This is the outer half of a clamp on a bent frame tube; the inner half carries a 50 N thruster on an arm, which twists the clamp about the upright by 4 N m. The tube is 16 mm across. It comes down vertically and turns 30° forward, with a 50 mm radius on its centre line. From the point where the two straight centre lines meet, x forward and z up, M4 screws from outboard pass at (15, 17) and (−4, −27) mm into nuts in the inner half; the heads seat 7 mm outboard of the tube's axis. The halves must not touch before they grip. There are 18 mm of room outboard of the axis. Salt water, five a year.

The seat has to follow a bend, because the bend is what stops the clamp turning under 4 N m. A curved half-round groove is awkward to mill but costs nothing extra in a PA12 print.

The cap is a 12 mm leaf that starts 0.5 mm from the tube's axis, so the two halves keep a 1 mm gap and the screws always pull on the tube. Over the tube 4.5 mm of nylon remains.

The two screws lie on opposite sides of the tube. If one took the whole twist on a 15 mm lever, it would see 270 N, or about 12 MPa under its head. The heads sink into round pockets with 6.5 mm of nylon beneath them. The outer edge has a 3 mm radius, so that lines slide off.

The model, in FreeCAD:

```python
"""Starboard knee cap."""

import FreeCAD as App
import Part
from FreeCAD import Vector
from math import cos, radians, sin, tan

STARBOARD = -1
CLEAR = {3: 3.4, 4: 4.5, 5: 5.5, 6: 6.6}
HEAD = {3: 5.5, 4: 7.0, 5: 8.5}
SPLIT = 0.5  # each half of a clamp stands this far from the tube's axis
TUBE = 16
RAIL_Z = 249
SKID_TOP, KNEE_AFT_Z, SLOPE_AFT, SKID_R = RAIL_Z - TUBE / 2, 142, 60, 50
CLAMP_SEAT = 7
CLAMP_GRIP = 13.5
CAP_H = 14
KNEE_SCREWS, KNEE_EAR_R, KNEE_LOBE = ((15, 17), (-4, -27)), 7.5, (3, -6, 16)


def bolt_through(shape, screws, grip, side):
    """For M4 screws: clearance holes and room for the heads."""
    out = Vector(0, side, 0)
    holes = []
    for screw in screws:
        holes.append(Part.makeCylinder(CLEAR[4] / 2, grip, screw, -out))
        holes.append(Part.makeCylinder((HEAD[4] + 0.8) / 2, 20, screw, out))
    return shape.cut(holes)


def knee_screws(side):
    return [Vector(x, side * CLAMP_SEAT, z) for x, z in KNEE_SCREWS]


def knee_leaf(y, height):
    """The clamp round a skid's rear knee, from y towards starboard."""
    (top_x, top_z), (low_x, low_z), (x, z, r) = *KNEE_SCREWS, KNEE_LOBE
    points = [
        (top_x + KNEE_EAR_R, top_z + KNEE_EAR_R),
        (x - 3, top_z + KNEE_EAR_R - 1),
        (x - r - 1, z + 4),
        (x - r, low_z - KNEE_EAR_R),
        (low_x + KNEE_EAR_R, low_z - KNEE_EAR_R),
        (top_x + KNEE_EAR_R + 2, z - 6),
    ]
    outline = Part.makePolygon([Vector(px, y, pz) for px, pz in points + points[:1]])
    leaf = Part.Face(outline).extrude(Vector(0, -height, 0))
    corners = [e for e in leaf.Edges if abs(e.CenterOfMass.y - (y - height / 2)) < 0.01]
    return leaf.makeFillet(KNEE_EAR_R, corners)


def knee_way():
    """The tube round the rear knee: upright, bend and slope."""
    turn = 90 - SLOPE_AFT
    tangent = SKID_R * tan(radians(turn / 2))
    slope = Vector(cos(radians(SLOPE_AFT)), 0, -sin(radians(SLOPE_AFT)))
    start = Vector(0, 0, tangent)

    upright = Part.makeCylinder(TUBE / 2, SKID_TOP - KNEE_AFT_Z - tangent, start)
    section = Part.Face(Part.Wire(Part.makeCircle(TUBE / 2, start)))
    bend = section.revolve(Vector(SKID_R, 0, tangent), Vector(0, -1, 0), turn)
    sloping = Part.makeCylinder(TUBE / 2, 60, slope * tangent, slope)
    return [upright, bend, sloping]


part = knee_leaf(-SPLIT, CAP_H - 2)
outer_y = -SPLIT - (CAP_H - 2)
part = part.makeFillet(3, [e for e in part.Edges if abs(e.CenterOfMass.y - outer_y) < 0.01])
part = part.cut(knee_way())
part = bolt_through(part, knee_screws(STARBOARD), CLAMP_GRIP, STARBOARD)

result = part.removeSplitter()
Part.show(result)
```
